We need the member that ties the top of a robot's welded steel frame together and carries its head.

Measured from the floor under the drive axle's middle, the 20 mm square tubes below it all end at z 1010, centred on y 44. Two upright posts stand at x ±172, two uprights that lean 12° at x ±110. At x ±32 two arms hang from it, down to the stop button's fixings at z 745.

On top sits the head's bracket, with 3 mm feet and an M4 screw from above at x ±50, y 44. There is no access from below for a nut.

A blow of 200 N on the stop button comes through the two arms. A push of 150 N at z 1172 comes through the bracket. The shell's inside is at x ±195. Indoors, 200 a year.

Both loads twist this member. The blow gives each arm 100 N × 275 mm = 27.5 N m about its axis. A flat or an angle would wind up under that, a closed tube hardly does. In 20 × 20 × 2 tube the stress is 27,500 / (2 × 324 × 2) = 21 MPa, low enough to allow holes in its wall. The head's push gives each side only 11 N m.

The same section as the neighbours also gives flush weld seams and one stock size. It is mild steel, sawn square at 364 mm, so it ends flush with the outer faces of the posts at x ±172 and stays 13 mm off the shell.

With no way to a nut, the bracket's screws need threads in a 2 mm wall. Two 6 mm holes in the upper wall, 50 mm either side of the middle, take M4 rivet nuts. They are countersunk to 8 mm, so the nuts lie flush and the bracket's feet sit flat.

CAD program (CadQuery, mm):

```python
"""Top tube. It is drawn along z from its end at x -182; the wall that faces +y is the upper one on the robot."""

import cadquery as cq

SIDES = (1, -1)
TUBE, TUBE_WALL, TUBE_R = 20, 2, 3
RIVET_HOLE, RIVET_SINK = 6, 8  # M4 rivet nuts lie flush in a countersink
REAR_POST_X = 172
HAT_HOLE_X = 50


def square_tube(length, nuts):
    """Square tube to EN 10305-5, along z."""
    bore = TUBE - 2 * TUBE_WALL
    inside = cq.Workplane("XY").rect(bore, bore).extrude(length).edges("|Z").fillet(TUBE_R - TUBE_WALL)
    return (
        cq.Workplane("XY")
        .rect(TUBE, TUBE)
        .extrude(length)
        .edges("|Z")
        .fillet(TUBE_R)
        .cut(inside)
        .copyWorkplane(cq.Workplane("ZX", origin=(0, TUBE / 2, 0)))
        .pushPoints([(z, 0) for z in nuts])
        .cskHole(RIVET_HOLE, RIVET_SINK, 90, depth=2 * TUBE_WALL)
    )


result = square_tube(2 * REAR_POST_X + TUBE, [REAR_POST_X + TUBE / 2 + s * HAT_HOLE_X for s in SIDES])
```
